Carries a cleaning robot's electronics, about 6 kg, facing the nose. 200 a year; dry bay, jolts at sills.

Millimetres: x from nose, y from centreline, z from floor.
- Floor plate: top z 370; M6 threads at x 420, y ±130, ±340.
- Steering bolt heads: x 420, y ±75, 8 high.
- Battery: front x 455, top z 650; keep its sockets open, 110 × 85 round y 300, z 600.
- Side walls: y ±385.3.
- Drip roof: underside z 689; M4 screws at x 424, y ±130, ±330. It is 2 mm thick, weighs 1.35 kg, reaches forward to x 160 and hangs on these screws alone.
- Frame's cross bar, above the roof: x 380 to 410, z 740 to 770.
- M4 pairs, centre (y, z), spacing: servo drive (110, 610) 114 upright; level: fuses (305, 425) 132, contactor (305, 510) 82, converter (−85, 642) 82, computer (−262, 600) 222, relay (−85, 450) 102, router (−85, 565) 82. Cable saddle: (0, 621).
- Boards on M3 posts, three by two: (122, 455) 85 × 120; (−255, 450) 95 × 100.

Everything has to hang on one upright face just ahead of the battery, with a foot on the floor plate and a ledge for the roof. A single sheet bent twice gives all three, and its two flanges stiffen the 770 mm width.

They don't stiffen the height: the sheet is 319 mm high, with the roof at its top. On its foot alone, each g of a fore-and-aft jolt would sway the nuts at z 642 by about 3.3 mm, so 2.5 g would knock them against the battery, 8 mm behind. I therefore ask the frame's designer to tie the panel's top to the cross bar by two steel angles, 40 mm wide and 3 mm thick. Each has one leg under the roof screw at y ±330, which is an M4 x 12, and the other, 75 mm high, on the bar's rear face with an M6 x 20 in a rivet nut at z 755. The M6 hole is an upright slot, 6.6 × 12 mm, for the welded bar's tolerance. The panel's own roof holes serve as they are.

At 2.5 g the angles take about 120 N, half of what panel, units and roof push with, and give 0.3 mm. The ledge bows 0.9 mm between them, and the sheet 0.4 mm below it. That is 1.6 mm in all, so the nuts stay 6 mm clear of the battery.

I use 3 mm aluminium 5052, which bends without cracking. It weighs about 2.2 kg, where steel would be 6.4 kg. The front face is at x 442 and the back at 445, 10 mm from the battery. Foot and ledge both point forwards, so their screws are reached from the open nose. The foot's must go in before the fuses and the relay, which cover two of them. The steel angles hide the two outer roof screws from the nose, and their own M6 screws face the rear, so these four go in before the recovery tank is set on the frame above.

Units get replaced, so their M4 screws, the saddle's and the roof's go into 19 clinched steel nuts instead of soft threads. The boards' posts screw into M3 threads in the sheet, six turns each.

A notch 190 mm wide and 14 mm high clears the steering bolts. A window of 116 × 90 mm leaves the battery's sockets open. All holes come from the laser blank and a drilling jig.

The model, in CadQuery:

```python
"""Electronics panel."""

import cadquery as cq

PLATE_Z = 360
PLATE_T = 10
FLOOR_Z = PLATE_Z + PLATE_T
PANEL_X, PANEL_T, PANEL_Y, PANEL_TOP, CLINCH_HOLE = 442, 3, 385, 689, 5.4
UNITS = {"Servo drive": (110, 610, 150, 100, 55), "Fuse block": (305, 425, 120, 40, 45), "Contactor": (305, 510, 70, 46, 70), "Converter": (-85, 642, 70, 60, 32),
         "Computer": (-262, 600, 210, 140, 60), "Safety relay": (-85, 450, 90, 100, 75), "Router": (-85, 565, 70, 70, 26)}  # y, z, width, height, depth
BOARDS = {"Motor board": (122, 455, 180, 130), "Control board": (-255, 450, 200, 110)}  # y, z, width, height
SOCKET_BAY = (300, 600, 116, 90)  # the battery's sockets: y, z, width, height


def both(value):
    return -value, value


def grid(xs, ys):
    return [(x, y) for y in ys for x in xs]


def holes(plane, origin, d, points):
    """Cutters for holes through the sheet, from its lower or inner face."""
    return cq.Workplane(plane, origin=origin).pushPoints(points).circle(d / 2).extrude(PANEL_T)


def pad(origin, w, h, r, depth):
    """A rounded rectangle that runs along x."""
    return cq.Workplane("YZ", origin=origin).rect(w, h).extrude(depth).edges("|X").fillet(r)


PANEL_BOLTS = grid([PANEL_X - 22], (-340, -130, 130, 340))
UNIT_HOLES = {name: grid([0], both(h / 2 + 7)) if name == "Servo drive" else grid(both(w / 2 + 6), [0]) for name, (_, _, w, h, _) in UNITS.items()}
BOARD_HOLES = {name: grid((5 - w / 2, 0, w / 2 - 5), both(h / 2 - 5)) for name, (_, _, w, h) in BOARDS.items()}
UNIT_SCREWS = [(UNITS[name][0] + y, UNITS[name][1] + z) for name in UNITS for y, z in UNIT_HOLES[name]]
BOARD_POSTS = [(BOARDS[name][0] + y, BOARDS[name][1] + z) for name in BOARDS for y, z in BOARD_HOLES[name]]
ROOF_SCREWS = grid([PANEL_X - 18], (-330, -130, 130, 330))  # the outer two also hold the angles that tie the panel to the frame's cross bar
SADDLE_SCREW = (0, 605 + 16)  # cable saddle

# sheet bent along the floor, the wall and the roof
panel = (
    cq.Workplane("XZ")
    .polyline([
        (PANEL_X - 36, FLOOR_Z),
        (PANEL_X + PANEL_T, FLOOR_Z),
        (PANEL_X + PANEL_T, PANEL_TOP),
        (PANEL_X - 28, PANEL_TOP),
        (PANEL_X - 28, PANEL_TOP - PANEL_T),
        (PANEL_X, PANEL_TOP - PANEL_T),
        (PANEL_X, FLOOR_Z + PANEL_T),
        (PANEL_X - 36, FLOOR_Z + PANEL_T),
    ])
    .close()
    .extrude(PANEL_Y, both=True)
)
panel = panel.edges("|Y").filter(lambda e: abs(e.Center().x - PANEL_X) < 0.01).fillet(1.5 * PANEL_T)
panel = panel.edges("|Y").edges(">X").fillet(2.5 * PANEL_T)

panel = (
    panel
    .cut(pad((PANEL_X - 50, 0, FLOOR_Z), 190, 28, 5, 60))  # steering bolts
    .cut(pad((PANEL_X, *SOCKET_BAY[:2]), *SOCKET_BAY[2:], 10, PANEL_T))
    .cut(holes("XY", (0, 0, FLOOR_Z), 6.6, PANEL_BOLTS))
    .cut(holes("YZ", (PANEL_X, 0, 0), CLINCH_HOLE, UNIT_SCREWS + [SADDLE_SCREW]))
    .cut(holes("XY", (0, 0, PANEL_TOP - PANEL_T), CLINCH_HOLE, ROOF_SCREWS))
    .cut(holes("YZ", (PANEL_X, 0, 0), 3, BOARD_POSTS))
)

result = panel
```
